A flush cabinet door needs something fixed to its frame for the latch to pull against. Measure depth from the cabinet's outer face and width from the frame's side face, which reaches 26.9 mm deep. A rubber bumper on the door, 6 mm across at its tip and centred 11 mm from the frame, must land 12 mm deep. The latch's tongue, 22 mm wide, turns in behind with its front face 13.5 mm deep and its end 5 mm from the frame. A ramp along its leading edge leaves 15.8 mm of that width to bear. The door's own lip comes 10.5 mm deep. Someone may pull the shut door with 100 N. The room is indoors, with resin and solvent about, and 300 are needed a year.

The bumper pushes from the front and the tongue from behind, 1.5 mm apart in depth, so one thickness of 1.52 mm sheet fills the space between them. I cut it from 304 by laser and fold it once into an angle, which welds to the stainless frame.

The face reaches 16 mm into the opening. That covers the whole bumper, whose far edge is at 14 mm, and gives the tongue 11 mm of overlap. The other leg lies flat on the frame and ends 25 mm deep, inside the 26.9 mm available. The piece is 60 mm high.

With 100 N at the middle of the overlap, the lever to the leg is 9.7 mm. If only the 15.8 mm of width on which the tongue bears carries it, the stress is 970/(15.8 x 1.52²/6) = 159 MPa, below the 205 MPa yield of 304.

CAD program (FreeCAD, mm):

```python
"""Door stop. x = 0 is the frame's side face, with the opening toward -x; y = 0 lies 12 mm deep, and y runs deeper; z = 0 is at mid-height."""

import math

import FreeCAD as App
import Part
from FreeCAD import Vector

SKIN = 1.52

height = 60
reach = 16
leg = 10

bottom = -height / 2
end = 2 * SKIN + leg

# A bend of one thickness' radius and the leg behind it
centre = Vector(-2 * SKIN, 2 * SKIN, bottom)
middle = Vector(math.sqrt(0.5), -math.sqrt(0.5), 0)
outer = Part.Arc(
    Vector(-2 * SKIN, 0, bottom),
    centre + middle * (2 * SKIN),
    Vector(0, 2 * SKIN, bottom),
)
inner = Part.Arc(
    Vector(-SKIN, 2 * SKIN, bottom),
    centre + middle * SKIN,
    Vector(-2 * SKIN, SKIN, bottom),
)

section = Part.Wire([
    Part.LineSegment(Vector(-reach, 0, bottom), Vector(-2 * SKIN, 0, bottom)).toShape(),
    outer.toShape(),
    Part.LineSegment(Vector(0, 2 * SKIN, bottom), Vector(0, end, bottom)).toShape(),
    Part.LineSegment(Vector(0, end, bottom), Vector(-SKIN, end, bottom)).toShape(),
    Part.LineSegment(Vector(-SKIN, end, bottom), Vector(-SKIN, 2 * SKIN, bottom)).toShape(),
    inner.toShape(),
    Part.LineSegment(Vector(-2 * SKIN, SKIN, bottom), Vector(-reach, SKIN, bottom)).toShape(),
    Part.LineSegment(Vector(-reach, SKIN, bottom), Vector(-reach, 0, bottom)).toShape(),
])

result = Part.Face(section).extrude(Vector(0, 0, height))
Part.show(result)
```
